An emergency stop button sits in a small box on the back of a mast column. The box's wrap is folded from 1.5 mm sheet steel; you design the side that closes it and carries the button.

Datum: the column's rear face, x to the rear, and the bottom of the box, z up. The wrap's outer corners are at (1.5, -1), (51.5, 19), (51.5, 278) and (1.5, 298); it has no wall on the column side. The face may stand up to 3 mm outside the wrap's edge.

The button is a standard 22 mm type, centred at (25, 240). Its head is 32 in diameter and its nut, behind the panel, 26 across flats. Someone may hit it hard: allow 150 N. The hall is dry, and 300 are needed a year.

The face is a flat plate of 1.5 mm DC01, the same sheet as the wrap, so the two weld evenly and take the same paint. It is laser-cut, outline and hole in one go.

I let it lie on the wrap's edge instead of fitting inside. Its outline then follows the wrap's outer corners, 50 wide and 299 high on the column side, and the joint is an outside corner that is easy to reach and dress. The corners have a 1 mm radius.

The button's hole is 22.3 mm. Round it, at least 23 mm remains from the centre to the nearest edge, enough for the 32 mm head and for the corners of the nut. The edge along the column is free, so a blow of 150 N goes mainly into the wrap's rear wall, 26 mm from the button's centre. That bends the plate with 150 x 26 = 3900 N mm. Spread over the head's 32 mm and 26 mm more on each side, 84 mm in all, the section modulus is 84 x 1.5² / 6 = 31.5 mm³ and the stress about 124 MPa, under the 140 MPa of yield that can be counted on in DC01.

The model, in CadQuery:

```python
"""Far box face, in the robot's coordinates: the column's rear face lies at x = 330, the bottom of the box at z = 1350, and the plate's outside looks along +y."""

import math
import cadquery as cq

COLUMN_X = (115, 330)
BOX_T, BOX_Y = 1.5, (355, 430)
FAR_BOX = (1350, 1647, 50, 20)
FAR_STOP = (355, 1590)
BUTTON_HOLE = 22.3

bottom, top, depth, slope = FAR_BOX

# The outline lies one sheet thickness outside the box path
rise = BOX_T * (math.hypot(depth, slope) - slope) / depth
front = COLUMN_X[1] + BOX_T
rear = front + depth
corners = [
    (front, top + rise),
    (rear, top + rise - slope),
    (rear, bottom - rise + slope),
    (front, bottom - rise),
]

outside = cq.Workplane("XZ", origin=(0, BOX_Y[1], 0))

result = (
    outside.polyline(corners).close().extrude(BOX_T)
    .edges("|Y").fillet(1)
    .copyWorkplane(outside)
    .moveTo(*FAR_STOP).circle(BUTTON_HOLE / 2).cutBlind(BOX_T)
)
```
